The rubber roof of a vacuum gripper needs a metal thread moulded into it, by which the whole head hangs. Heights are from the seat, the part's top face.

- Stem: G1/8 male thread reaching 14 mm down, with a 13.5 mm shoulder landing on the seat. It is tightened to 3 N m, and vacuum passes through.
- Roof: rubber from 3 mm above the seat to 20 mm below. Eight 10 mm holes in it, centred 28 mm from the axis, rise to 3 mm below the seat.
- Mould: a 16 mm post with a 13 mm locating socket supports the part 14 mm below the seat, while a pin closes on the seat. No rubber may reach seat or thread.
- The part must not pull or twist out of the rubber; head and payload pull with 21 N, and a side knock rocks it with 8 N m.
- Yearly quantity: 3,000.

Tightening and the side knock load the rubber harder than the pull does. A plain 18 mm bush would put the whole 3 N m on its bond: 3,000 / (π × 18 × 14 × 9) = 0.42 MPa. I would rather lock it by shape, so I add a hexagon flange, 36 mm across flats and 4 mm thick, from 5 to 9 mm below the seat. Rubber above and below it takes the pull and the rocking. Its corners reach 20.8 mm from the axis and leave at least 2 mm of rubber before the holes.

Turning from 36 mm hexagon bar gives the flange its flats. Much of the bar becomes chips, so I choose aluminium 6061-T6, which cuts fast and is light.

A 13 mm pilot, 1 mm high, centres the part on the post. The shoulder above it and the seat are held 14 ± 0.025 mm apart, because the mould shuts on both. Seat and thread are cut in one set-up, so they stay square.

CAD program (build123d, mm):

```python
"""Threaded insert, seat upward. Z = 0 lies 55 mm below the seat."""

import functools
import math
from build123d import *

INSERT_TOP = 55  # the stem's seat, the part's top face
SOCKET_D, SOCKET_L = 18, 15
KEY_AF, KEY_H, KEY_Z = 36, 4, 46
PILOT_D, PILOT_H = 13, 1  # centres it in the mould
PORT_THREAD = 9.728
HEX_H = 8
HEX_Z = 63
SEAT_H = 7
EDGE = 0.3
STROKE = 15
SLEEVE_L = 23
FLAT_CONE = 15
INSERT_Z = INSERT_TOP - SOCKET_L
WELL_Z = INSERT_Z + PILOT_H
SPRING_Z = HEX_Z + HEX_H
SLEEVE_Z = SPRING_Z + SEAT_H + STROKE
ROD_TOP = SLEEVE_Z + SLEEVE_L


def tan(degrees):
    return math.tan(math.radians(degrees))


def corner_r(across_flats):
    return across_flats / 2 / math.cos(math.radians(30))


def hex_rim(across_flats, z0, z1, cone):
    """Half section of a hexagon's rim, upward, with its corners turned off."""
    face, tip = across_flats / 2 - 0.2, corner_r(across_flats) + 0.1
    rise = (tip - face) * tan(cone)
    return [(face, z0), (tip, z0 + rise), (tip, z1 - rise), (face, z1)]


def hex_bar(across_flats):
    with BuildPart() as bar:
        with BuildSketch():
            RegularPolygon(corner_r(across_flats), 6)
        extrude(amount=2 * ROD_TOP, both=True)
    return bar.part


def insert_lower():
    """Half section from the pilot up to the flange's corners."""
    pilot, socket = PILOT_D / 2, SOCKET_D / 2
    return [
        (pilot - EDGE, INSERT_Z), (pilot, INSERT_Z + EDGE), (pilot, WELL_Z), (socket - EDGE, WELL_Z), (socket, WELL_Z + EDGE), (socket, KEY_Z),
        *hex_rim(KEY_AF, KEY_Z, KEY_Z + KEY_H, FLAT_CONE)[:2],
    ]


def insert_upper():
    """Half section from the flange's corners up to the stem's seat."""
    socket = SOCKET_D / 2
    return [*hex_rim(KEY_AF, KEY_Z, KEY_Z + KEY_H, FLAT_CONE)[2:], (socket, KEY_Z + KEY_H), (socket, INSERT_TOP - EDGE), (socket - EDGE, INSERT_TOP)]


@functools.cache
def insert_blank():
    with BuildPart() as blank:
        with BuildSketch(Plane.XZ):
            Polygon((0, INSERT_Z), *insert_lower(), *insert_upper(), (0, INSERT_TOP), align=None)
        revolve(axis=Axis.Z)
        add(hex_bar(KEY_AF), mode=Mode.INTERSECT)
    return blank.part


with BuildPart() as insert:
    add(insert_blank())
    # Port: ISO 228 G1/8
    with Locations(Plane.XY.offset(INSERT_TOP), Plane.YX.offset(-INSERT_Z)):
        CounterSinkHole(PORT_THREAD / 2, PORT_THREAD / 2 + EDGE, counter_sink_angle=90)

result = insert.part
```
